Body of a four-rotor indoor toy. Millimetres; floor z 0, aircraft centred.
- Vertical rotors at (±43.5, ±43.5), blade radius 35, above z 30.9; walls must not touch them.
- Per rotor: bushes 3.0 x 1.5 from z 22.7 and 25.4; 9.8 gear, z 27.3 to 29.4.
- Motor 7.0, 6.65 inboard diagonally, face up at z 24.9; 4.6 pinion to z 29.7.
- Leg at z 22.8: two 1.4 screws, 1.6 inboard, ±4.4 sideways.
- Circuit board, top z 29.7, screws (±22, 0), (0, 22); parts rise within 19 of centre, and the power pigtail's two solder joints at (1.8, -21.5) and (1.8, -23.7).
- Lid at z 31.3; 3.2 posts pass at radius 29.3 on x and y.
- Bottom plate at z 23.6; screws (52, 0.9), every quarter turn.
- Sensor necks 4.0, at radius 58, z 27.3, on x and y; 5.0 bodies just inboard, each with a 0.9 lead to the board.
- Two 0.7 leads, motor to board.
- 80 g dropped 1.5 m; 0.33 N lift a rotor.
- 200,000 a year.

Everything the toy carries hangs on this piece, and any corner may hit the floor first. I make guards, spokes, gear pods and deck as one ABS injection moulding, so no joint between them takes the blow.

Each ring is 75.6 mm inside and 84 outside: 2.8 mm clear of the blades, with a wall held 7 mm off them. Rings and spokes are open underneath with walls of about 1 mm; solid rings would add about 12 g.

The bush seats are 2.96 mm for a press fit. The motor's bore is 7.1 mm, with six crush ribs standing in to 6.8, so it grips without a tight bore. The pocket above leaves the gears room.

The inboard spoke is also the leads' channel, with two slotted keepers and a notch through the ring. The deck has a hatch over the board's parts, and clearance holes for the lid's posts. The sensor slots open downward, so they need no side cores.

The part in CadQuery (millimetres):

```python
"""Frame."""

import math
import cadquery as cq

WALL = 1.0
DRAFT = 1.0
WALL_ROOT_R = 0.5
SHUT_OFF = 4.0  # the lean of faces on which a mould's halves shut
HALF_BASE = 43.5  # rotor axes stand on a square of 87
ROTOR_REACH = HALF_BASE * math.sqrt(2)
ROTORS = {"front left": 135, "front right": 45, "rear right": -45, "rear left": -135}
SIDES = (0, 90, 180, 270)
RING_IN, RING_OUT = 37.8, 42.0
RING_BOTTOM, PARTING_Z, SHOULDER_Z, CROWN_Z = 23.6, 24.6, 31.5, 32.5
BEAD_R, BEAD_W = 39.9, 2.2
RING_BULGE, RING_TUCK = 0.25, 0.05
RING_CHANNEL = [(1.03, 23.1), (0.8, 27.5), (0.45, 30.5)]  # half width and height; open underneath
DIMPLE_D, DIMPLE_DEPTH, SPOKE_DIMPLE_AT = 1.4, 0.25, 32.5
SPOKE_W, SPOKE_TOP, SPOKE_WALL = 5.4, 28.2, 1.1
LEAD_NOTCH_W, LEAD_NOTCH_TOP = 2.2, 27.0
LEAD_KEEPERS, LEAD_SLOT_W = (19, 31), 1.2  # the slots pinch the two leads
MODULE, PINION_TEETH, WHEEL_TEETH = 0.3, 13, 31
MESH_RELIEF = 0.05
MOTOR_OFFSET = MODULE * (PINION_TEETH + WHEEL_TEETH) / 2 + MESH_RELIEF
BUSH_D = 3.0
BUSH_LEN = 1.5
BUSH_GRIP = 0.04
BUSH_Z = (22.7, 25.4)
POD_R, POD_NOSE_R, POD_BOTTOM, POD_TOP = 7.1, 4.8, 22.8, 30.0
POCKET_R, POCKET_NOSE_R, POCKET_FLOOR = 5.5, 3.2, 25.9
BUSH_BOSS_D, BUSH_BOSS_TOP, PINION_PASS_D = 4.8, 26.8, 5.0
MOTOR_D = 7.0
MOTOR_FACE_Z = 24.9
MOTOR_PLAY, MOTOR_GRIP, MOTOR_RIBS, RIB_D = 0.1, 0.2, 6, 0.9  # crush ribs in the seat
LEG_SCREWS = [(1.6, -4.4), (1.6, 4.4)]
DECK_Z, DECK_T, DECK_REACH = 31.3, 1.4, 58.0
ROOM_R, HATCH_R = 42.15, 44.3  # radii about the rotor axes
ROOM_REACH, HATCH_REACH = 38.0, 19.0
SHELL_SCREW_AT, ARM_SCREW_AT, BOSS_D = 29.3, (52, 0.9), 3.2
SCREW_LEN = 5.0
PILOT_D = 1.1
EYE_NECK_D = 4.0
EYE_Z = 27.3
EYE_SLOT_W = 4.65  # at its foot
BOARD_Z = 28.9
BOARD_T = 0.8
BOARD_TOP = BOARD_Z + BOARD_T
BOARD_SCREWS = [(22, 0), (0, 22), (-22, 0)]
PIGTAIL_AT = (1.8, -22.6)
PIGTAIL_PITCH = 2.2
BOARD_REST = (-2.6, -22.4)


def lean(height, angle=DRAFT):
    return height * math.tan(math.radians(angle))


def polar(r, angle):
    return r * math.cos(math.radians(angle)), r * math.sin(math.radians(angle))


def pin(d, z0, z1, at=(0, 0), draft=DRAFT):
    """A drafted boss or cored hole: d across at z0, narrower toward z1."""
    height = abs(z1 - z0)
    foot, way = cq.Vector(*at, z0), cq.Vector(0, 0, 1 if z1 > z0 else -1)
    if not draft:
        return cq.Workplane(obj=cq.Solid.makeCylinder(d / 2, height, foot, way))
    return cq.Workplane(obj=cq.Solid.makeCone(d / 2, d / 2 - lean(height, draft), height, foot, way))


def pilot(d, z0, z1, at=(0, 0)):
    """A straight hole with a lead-in at its mouth, z0."""
    return pin(d, z0, z1, at, 0).union(pin(d + 0.4, z0, z0 + math.copysign(0.3, z1 - z0), at, 45))


def pear(r, nose_r, z0, z1, draft=DRAFT, span=MOTOR_OFFSET):
    """Two circles on the x axis, joined by their tangents, laid at z0 and drawn toward z1 with draft."""
    a = math.degrees(math.acos((r - nose_r) / span))
    (x0, y0), (x1, y1) = polar(r, a), polar(nose_r, a)
    return (
        cq.Workplane("XY", origin=(0, 0, z0))
        .moveTo(x0, y0)
        .threePointArc((-r, 0), (x0, -y0))
        .lineTo(span + x1, -y1)
        .threePointArc((span + nose_r, 0), (span + x1, y1))
        .close()
        .extrude(z1 - z0, taper=draft)
    )


def cross(r, reach, z0, z1, draft=DRAFT):
    """What lies between four circles about the rotor axes, cut square at reach, drawn from z0 toward z1 with draft."""
    h = HALF_BASE - math.sqrt(r**2 - (reach - HALF_BASE) ** 2)  # half width of an arm's end
    m = HALF_BASE - r / math.sqrt(2)
    return (
        cq.Workplane("XY", origin=(0, 0, z0))
        .moveTo(reach, -h)
        .lineTo(reach, h)
        .threePointArc((m, m), (h, reach))
        .lineTo(-h, reach)
        .threePointArc((-m, m), (-reach, h))
        .lineTo(-reach, -h)
        .threePointArc((-m, -m), (-h, -reach))
        .lineTo(h, -reach)
        .threePointArc((m, -m), (reach, -h))
        .close()
        .extrude(z1 - z0, taper=draft)
    )


def arch(w, z0, top, x0, x1, draft=4):
    """A round-topped bar along x, w wide at its flat foot."""
    s, c = math.sin(math.radians(draft)), math.cos(math.radians(draft))
    r = (w / 2 * c - (top - z0) * s) / (1 - s)
    return (
        cq.Workplane("YZ", origin=(x0, 0, 0))
        .moveTo(-w / 2, z0)
        .lineTo(w / 2, z0)
        .lineTo(r * c, top - r + r * s)
        .threePointArc((0, top), (-r * c, top - r + r * s))
        .close()
        .extrude(x1 - x0)
    )


def turned(body, angle):
    return body.rotate((0, 0, 0), (0, 0, 1), angle)


def rotor_place(bearing):
    """A rotor's axis, with +x pointing inboard, to its motor."""
    return cq.Location((*polar(ROTOR_REACH, bearing), 0), (0, 0, bearing + 180))


GUARDS = [rotor_place(bearing) for bearing in ROTORS.values()]
SHELL_SCREWS = [polar(SHELL_SCREW_AT, side) for side in SIDES]
ARM_SCREWS = [
    polar(math.hypot(*ARM_SCREW_AT), side + math.degrees(math.atan2(ARM_SCREW_AT[1], ARM_SCREW_AT[0])))
    for side in SIDES
]


def guard_skin():
    bead_in, bead_out = BEAD_R - BEAD_W / 2, BEAD_R + BEAD_W / 2
    waist = (PARTING_Z + SHOULDER_Z) / 2
    guard = (
        cq.Workplane("XZ")
        .moveTo(RING_IN, PARTING_Z)
        .lineTo(RING_IN + RING_TUCK, RING_BOTTOM)
        .lineTo(RING_OUT - RING_TUCK, RING_BOTTOM)
        .lineTo(RING_OUT, PARTING_Z)
        .threePointArc(((RING_OUT + bead_out + 0.2) / 2 + RING_BULGE / 2, waist), (bead_out + 0.2, SHOULDER_Z))
        .lineTo(bead_out, SHOULDER_Z)
        .threePointArc((BEAD_R, CROWN_Z), (bead_in, SHOULDER_Z))
        .lineTo(bead_in - 0.2, SHOULDER_Z)
        .threePointArc(((RING_IN + bead_in - 0.2) / 2 - RING_BULGE / 2, waist), (RING_IN, PARTING_Z))
        .close()
        .revolve(360, (0, 0, 0), (0, 1, 0))
    )
    pod = pear(POD_R, POD_NOSE_R, PARTING_Z, POD_TOP, 2)
    guard = guard.union(pod.faces(">Z").edges().fillet(0.8))
    guard = guard.union(pear(POD_R, POD_NOSE_R, PARTING_Z, POD_BOTTOM, 2))
    spoke = arch(SPOKE_W, PARTING_Z, SPOKE_TOP, POCKET_R, BEAD_R)
    for angle in (0, 120, 240):
        guard = guard.union(turned(spoke, angle))
    # Gear pocket and the upper bush's boss
    guard = (
        guard.cut(pear(POCKET_R, POCKET_NOSE_R, POD_TOP, POCKET_FLOOR))
        .union(pin(BUSH_BOSS_D, POCKET_FLOOR, BUSH_BOSS_TOP))
        .cut(pilot(BUSH_D - BUSH_GRIP, BUSH_BOSS_TOP, BUSH_Z[1]))
    )
    # Dimples on the crown and on the outer spokes
    guard = guard.cut(pin(DIMPLE_D, CROWN_Z + 0.1, CROWN_Z - DIMPLE_DEPTH, (BEAD_R, 0), 10))
    for angle in (120, 240):
        guard = guard.cut(pin(DIMPLE_D, SPOKE_TOP + 0.1, SPOKE_TOP - DIMPLE_DEPTH / 2, polar(SPOKE_DIMPLE_AT, angle), 10))
    return guard


def guard_hollows():
    """All that is cored out of a guard from below."""
    inner, outer = ([(BEAD_R + way * w, z) for w, z in RING_CHANNEL] for way in (-1, 1))
    w, top = RING_CHANNEL[-1]
    channel_w, channel_top = SPOKE_W - 2 * SPOKE_WALL, SPOKE_TOP - SPOKE_WALL
    hollows = (
        cq.Workplane("XZ")
        .moveTo(*inner[0])
        .lineTo(*outer[0])
        .threePointArc(outer[1], outer[2])
        .threePointArc((BEAD_R, top + 0.8 * w), inner[2])
        .threePointArc(inner[1], inner[0])
        .close()
        .revolve(360, (0, 0, 0), (0, 1, 0))
    )
    channel = arch(channel_w, PARTING_Z, channel_top, POD_R + 0.1, RING_IN - 0.2)
    for angle in (120, 240):
        hollows = hollows.union(turned(channel, angle))
    # The inboard spoke carries the motor's leads, through two keepers and a notch in the ring
    ends = [MOTOR_OFFSET + POD_NOSE_R + 0.05, *(x + way * WALL / 2 for x in LEAD_KEEPERS for way in (-1, 1)), RING_IN - 0.2]
    for x0, x1 in zip(ends[::2], ends[1::2]):
        hollows = hollows.union(arch(channel_w, PARTING_Z, channel_top, x0, x1))
    hollows = hollows.union(arch(LEAD_SLOT_W + 0.2, PARTING_Z, LEAD_NOTCH_TOP, LEAD_KEEPERS[0] - 1, LEAD_KEEPERS[1] + 1, 2))
    hollows = hollows.union(arch(LEAD_NOTCH_W, RING_BOTTOM - 0.2, LEAD_NOTCH_TOP, RING_IN - 1, RING_OUT + 1, 2))
    # Pod: motor seat, lower bush seat, screw holes, lightening pocket
    hollows = hollows.union(pilot(MOTOR_D + MOTOR_PLAY, POD_BOTTOM, MOTOR_FACE_Z, (MOTOR_OFFSET, 0)))
    for i in range(MOTOR_RIBS):
        x, y = polar((MOTOR_D - MOTOR_GRIP + RIB_D) / 2, 30 + i * 360 / MOTOR_RIBS)
        hollows = hollows.cut(pin(RIB_D, MOTOR_FACE_Z, POD_BOTTOM + 0.4, (MOTOR_OFFSET + x, y), 0))
    hollows = (
        hollows.union(pin(PINION_PASS_D, POD_BOTTOM, POCKET_FLOOR + 0.1, (MOTOR_OFFSET, 0)))
        .union(pilot(BUSH_D - BUSH_GRIP, POD_BOTTOM, BUSH_Z[0] + BUSH_LEN))
        .union(pin(BUSH_D - 0.6, POD_BOTTOM, BUSH_Z[1] + 0.1))
    )
    for at in LEG_SCREWS:
        hollows = hollows.union(pilot(PILOT_D, POD_BOTTOM, POCKET_FLOOR + 0.1, at))
    r_in, r_out = 4.3 - 3.4 / 2, 4.3 + 3.4 / 2
    pocket = (
        cq.Workplane("XY", origin=(0, 0, POD_BOTTOM))
        .moveTo(*polar(r_out, 118))
        .threePointArc(polar(r_out, 180), polar(r_out, 242))
        .tangentArcPoint(polar(r_in, 242), relative=False)
        .threePointArc(polar(r_in, 180), polar(r_in, 118))
        .tangentArcPoint(polar(r_out, 118), relative=False)
        .close()
        .extrude(MOTOR_FACE_Z - POD_BOTTOM)
    )
    return hollows.union(pocket)


def frame_skin():
    guard = guard_skin().val()
    frame = cross(RING_OUT - 1.1, DECK_REACH, PARTING_Z, DECK_Z)
    frame = frame.union(cross(RING_OUT - 1.1, DECK_REACH, PARTING_Z, RING_BOTTOM, 0))
    for place in GUARDS:
        frame = frame.union(cq.Workplane(obj=guard.moved(place)))
    for at in BOARD_SCREWS:
        frame = frame.union(pin(BOSS_D, DECK_Z, BOARD_Z + SCREW_LEN + 0.3, at))
    return frame


def lead_room():
    """The slots between the rings, under the deck. Their corners are rounded, but for the one that each side head lies against."""
    room = cross(ROOM_R, DECK_REACH - WALL, RING_BOTTOM, DECK_Z - DECK_T)
    return room.edges("not(<Z or |X or |Y)").fillet(WALL_ROOT_R)


def eye_slot():
    """Takes a side head's neck, from below."""
    return arch(EYE_SLOT_W, RING_BOTTOM, EYE_Z + EYE_NECK_D / 2 + 0.05, DECK_REACH - 2, DECK_REACH + 1, SHUT_OFF)


def make_frame():
    frame = frame_skin()
    # Room for the board and the sensors' leads under the deck
    frame = frame.cut(lead_room())
    frame = frame.cut(cross(BEAD_R, ROOM_REACH, RING_BOTTOM, DECK_Z - DECK_T))
    for at in (*BOARD_SCREWS, BOARD_REST):
        frame = frame.union(pin(BOSS_D, DECK_Z - DECK_T, BOARD_TOP, at))
    for at in ARM_SCREWS:
        frame = frame.union(pin(BOSS_D, DECK_Z - DECK_T, RING_BOTTOM, at, 0.6))
    hollows = guard_hollows().val()
    for place in GUARDS:
        frame = frame.cut(cq.Workplane(obj=hollows.moved(place)))
    # Slots for the side heads; a hatch over the board, a window over its pigtail's joints, and screw holes
    for side in SIDES:
        frame = frame.cut(turned(eye_slot(), side))
    frame = frame.cut(cross(HATCH_R, HATCH_REACH, DECK_Z - 2 * WALL, DECK_Z + 1))
    window = (
        cq.Workplane("XY", origin=(*PIGTAIL_AT, DECK_Z - DECK_T))
        .placeSketch(cq.Sketch().rect(2.2, PIGTAIL_PITCH + 2.2).vertices().fillet(0.6))
        .extrude(DECK_T, taper=DRAFT)
    )
    frame = frame.cut(window)
    for at in BOARD_SCREWS:
        frame = frame.cut(pilot(PILOT_D, BOARD_TOP, BOARD_TOP + SCREW_LEN, at))
    for at in ARM_SCREWS:
        frame = frame.cut(pilot(PILOT_D, RING_BOTTOM, DECK_Z - DECK_T - 0.1, at))
    for at in SHELL_SCREWS:
        frame = frame.cut(pin(BOSS_D + 0.3, DECK_Z - DECK_T, DECK_Z, at))
    return frame


result = make_frame()
```
